Between the square frame of an electric cylinder and its round mounting flange sits a plate that carries the whole unit. Its front face meets a 110 mm flange ring with six M5 threads on a 96 mm circle; six M6 mounting bolts pass midway between them, the first at 0 degrees. A nose sleeve enters from the front with a 52 mm spigot, 6 mm long, and a 40 mm rod runs through the centre. Behind, the 64 mm square frame offers a 52 mm seat 5 mm deep, M6 threads on a 50 mm square, and a 4 mm dowel standing out 5 mm at x 14, y 27.5. The push is 784 N. At the end of its stroke a rubber ring, 41 to 46.5 mm across, strikes the plate with 900 N, 4 mm inside the frame. Yearly need: 500.

Everything important here is concentric, so I turn the plate from 6061 bar and then drill it from both faces. It is 110 mm across, like the ring, and 12 mm thick.

Two sets of screws have to disappear into that thickness. The four M6 for the frame go in from the front, sunk 6.5 mm, with 5.5 mm left under the heads. The 900 N at the end of the stroke puts 225 N on each. The six M5 for the ring come from behind, sunk 7.5 mm, with 4.5 mm left. The mounting bolts get plain 6.6 mm holes.

A 4 mm spigot centres the plate in the frame, and its end face is the stop for the rubber ring. The front seat is 6.3 mm deep, so the nose's spigot never touches bottom. The 41 mm bore clears the rod by 0.5 mm all round. The dowel hole is a free fit.

CAD program (CadQuery, mm):

```python
"""Adapter plate."""

import cadquery as cq

SLIP = 0.04  # comes off the close-fitting spigots
EDGE = 0.5  # lead-in and edge break
CLEARANCE = {2: 2.4, 3: 3.4, 4: 4.5, 5: 5.5, 6: 6.6}
COUNTERBORE = {3: 6.5, 4: 8, 5: 10, 6: 11}
DOWEL_AT = (14, 27.5)
DOWEL_FREE = 4.03
DOWEL_DRILL = 3.8
DOWEL_DEPTH = 7
DOWEL_RUNOUT = 1.5
PORT_PITCH = 50
PORT_M = 6
SEAT_D = 52
M6_SINK = 6.5
FLANGE_D = 110
ADAPTER_T = 12
BOLT_CIRCLE, BOLTS, MOUNT_M, JOIN_M = 96, 6, 6, 5
JOIN_GRIP = 4.5
NOSE_SPIGOT = 6
ADAPTER_SPIGOT = 4
ADAPTER_BORE = 41

front = cq.Workplane(cq.Plane(origin=(0, 0, 0), xDir=(1, 0, 0), normal=(0, 0, -1)))
rear = cq.Workplane("XY", origin=(0, 0, ADAPTER_T))

# Flange and rear spigot
plate = (
    cq.Workplane("XY")
    .circle(FLANGE_D / 2)
    .extrude(ADAPTER_T)
    .edges("%CIRCLE")
    .chamfer(EDGE)
    .copyWorkplane(rear)
    .circle((SEAT_D - SLIP) / 2)
    .extrude(ADAPTER_SPIGOT)
    .faces(">Z")
    .edges()
    .chamfer(EDGE)
)

# Front seat and through bore
plate = (
    plate.copyWorkplane(front)
    .hole(SEAT_D, NOSE_SPIGOT + 0.3)
    .faces("<Z")
    .edges(cq.selectors.RadiusNthSelector(0))
    .chamfer(EDGE)
    .copyWorkplane(front)
    .hole(ADAPTER_BORE)
    .edges(cq.selectors.RadiusNthSelector(0))
    .chamfer(0.3)
)

# Mounting holes and ports, from the front
plate = (
    plate.copyWorkplane(front)
    .polarArray(BOLT_CIRCLE / 2, 0, 360, BOLTS)
    .hole(CLEARANCE[MOUNT_M])
    .copyWorkplane(front)
    .rarray(PORT_PITCH, PORT_PITCH, 2, 2)
    .cboreHole(CLEARANCE[PORT_M], COUNTERBORE[PORT_M], M6_SINK)
)

# Joining screws and dowel, from the rear
plate = (
    plate.copyWorkplane(rear)
    .polarArray(BOLT_CIRCLE / 2, 180 / BOLTS, 360, BOLTS)
    .cboreHole(CLEARANCE[JOIN_M], COUNTERBORE[JOIN_M], ADAPTER_T - JOIN_GRIP)
    .copyWorkplane(rear)
    .pushPoints([DOWEL_AT])
    .hole(DOWEL_FREE, DOWEL_DEPTH)
    .copyWorkplane(rear)
    .pushPoints([DOWEL_AT])
    .hole(DOWEL_DRILL, DOWEL_DEPTH + DOWEL_RUNOUT)
)

result = plate
```
